- Hand lever that locks the battery into an underwater drone. It must draw itself shut under load and open by 156°.
- Datum: its hinge axis; up and forward from there, x from the middle.
- Frame: two lugs at x ±17 mm, 5.6 mm wide, rounded to 4 mm, for 2.5 mm pins. A keeper stands between them from x 1.4 to 7.8 mm; its top is level with the axis and its end lies 10.5 mm forward.
- Pressure plate: two arms outside x ±25.4 mm, on a 2.5 mm pin 6 mm forward and 0.5 mm below the axis. It pulls aft with up to 40 N, the battery at three times its weight.
- Latch slider: runs on the same pin, 3 mm sideways, with a 6 × 6 mm button on top. A spring 4 mm across, also on that pin, pushes it back.
- A tether post stands 26 mm forward.
- Gloves, salt, sun. 3,000 a year.

The plate's pull passes just under the hinge, so it turns the lever shut. What the lever must add is a stop, or it would press on down. A small pad under its top lands on the keeper just past dead centre.

I mould it in PA6-GF30, which is stiff and holds pressed-in pins. It is 50 mm wide to reach both arms and 24.5 mm long, so it ends short of the tether post.

- **Section:** a cap 8.2 mm high with a 2.2 mm top, open below for the lugs, slider and spring.
- **Cheeks:** 4 mm thick. Each takes 20 N from the pin, 2 MPa on its hole. The holes are 2.42 mm, so the 2.5 mm pins sit tight here and turn in the frame and arms.
- **Slots:** the top is open over each lug, which lets the lever swing up past it. A slot 9 mm long gives the 6 mm button its 3 mm of travel.

The model, in CadQuery:

```python
"""Lock lever. X runs across from the middle, Y up and Z aft; the hinge axis lies at Y = 68.5, Z = 161.5."""

import math
import cadquery as cq

DRAFT = 1
SHUT_OFF = 3  # degrees on edges along which the halves of a mould shut on each other
HINGE_Y, HINGE_Z, HINGE_D, HINGE_PIN_L = 68.5, 161.5, 2.5, 14
HINGE_LUG_X = 17
HINGE_LUG_W = 5.6
HINGE_LUG_R = 4
LEVER_W, LEVER_Y, LEVER_Z, LEVER_T, CHEEK_T = 50, (64.8, 73), (141, 165.5), 2.2, 4
LEVER_CROWN, LEVER_NOTCH, LEVER_SCALLOP = 1.5, (22, 3), 3
LEVER_STOP, LEVER_STOP_Y = (145, 150, 4.6, 7.2), 68.6  # a pad that lands on the keeper, just past dead centre
ARM_PIN_Y = 68
ARM_PIN_Z = 155.5
SLIDER_TRAVEL = 3
BUTTON = 6


def pin(d, start, length):
    """A round pin along X."""
    return cq.Workplane("YZ", origin=start).circle(d / 2).extrude(length)


def block(x0, x1, y0, y1, z0, z1):
    return cq.Workplane("XY").box(abs(x1 - x0), abs(y1 - y0), abs(z1 - z0)).translate(((x0 + x1) / 2, (y0 + y1) / 2, (z0 + z1) / 2))


def drafted_block(x0, x1, y0, y1, z0, z1):
    """A block that narrows by the draft toward y1, above or below y0."""
    plane = "ZX" if y1 > y0 else "XZ"
    dx, dz = abs(x1 - x0), abs(z1 - z0)
    size = (dz, dx) if plane == "ZX" else (dx, dz)
    return cq.Workplane(plane, origin=((x0 + x1) / 2, y0, (z0 + z1) / 2)).rect(*size).extrude(abs(y1 - y0), taper=DRAFT)


LEVER_UNDER = LEVER_Y[1] - LEVER_T
LEVER_RIB_X = HINGE_LUG_X - HINGE_LUG_W / 2 - 0.6
SCALLOP_X = LEVER_RIB_X - 2
SCALLOP_R = (SCALLOP_X ** 2 + LEVER_SCALLOP ** 2) / (2 * LEVER_SCALLOP)

(low, top), (front, back), half = LEVER_Y, LEVER_Z, LEVER_W / 2
slot = (-BUTTON / 2 - SLIDER_TRAVEL, BUTTON / 2)

# What lies between the lever's two ends. Its pockets open there, so they lean more than its sides.
lean = (top + 1 - low) * math.tan(math.radians(SHUT_OFF))
lever_ends = (
    cq.Workplane("YZ")
    .polyline([(low, front), (top + 1, front + lean), (top + 1, back - lean), (low, back)])
    .close()
    .extrude(LEVER_W, both=True)
)
crown = (
    cq.Workplane("XY", origin=(0, 0, front))
    .moveTo(-half, low)
    .lineTo(half, low)
    .lineTo(half, top - LEVER_CROWN)
    .threePointArc((0, top), (-half, top - LEVER_CROWN))
    .close()
    .extrude(back - front)
)
lever = (
    drafted_block(-half, half, low, top + 1, front - 1, back + 1)
    .intersect(lever_ends)
    .intersect(crown)
    .edges(">Y")
    .fillet(2)
)

# The scallop in the back edge, and the middle pocket that follows it 2 mm further in
scallop = cq.Workplane(
    obj=cq.Solid.makeCone(
        SCALLOP_R,
        SCALLOP_R + (top - low) * math.tan(math.radians(DRAFT)),
        top - low,
        cq.Vector(0, low, back - LEVER_SCALLOP + SCALLOP_R),
        cq.Vector(0, 1, 0),
    )
)
middle = drafted_block(-SCALLOP_X, SCALLOP_X, low, LEVER_UNDER, front - 1, back).cut(scallop.translate((0, 0, -2)))
lever = lever.cut(scallop).cut(middle)
lever = lever.cut(block(-LEVER_NOTCH[0] / 2, LEVER_NOTCH[0] / 2, low, top, front, front + LEVER_NOTCH[1]))

for s in (1, -1):
    lever = lever.cut(drafted_block(s * LEVER_RIB_X, s * (half - CHEEK_T), low, LEVER_UNDER - 0.8, front - 1, back + 1))
    lever = lever.cut(block(s * (LEVER_RIB_X + 0.1), s * (half - CHEEK_T - 0.1), LEVER_UNDER - 2, top, HINGE_Z - HINGE_LUG_R - 2, back + 1))

lever = lever.cut(block(*slot, low, top, ARM_PIN_Z - BUTTON / 2 - 0.15, ARM_PIN_Z + BUTTON / 2 + 0.15))
lever = lever.cut(block(slot[0] - 2, slot[1] + 2, top - 0.6, top, ARM_PIN_Z - 4.5, ARM_PIN_Z + 4.5))

# The ways of the arm pin, and of a hinge pin on each side
lever = lever.cut(pin(HINGE_D - 0.08, (-40, ARM_PIN_Y, ARM_PIN_Z), 80))
for s in (1, -1):
    lever = lever.cut(pin(HINGE_D - 0.08, (s * (half - HINGE_PIN_L), HINGE_Y, HINGE_Z), s * 30))

lever = lever.union(drafted_block(*LEVER_STOP[2:], LEVER_UNDER, LEVER_STOP_Y, *LEVER_STOP[:2]))

result = lever
```
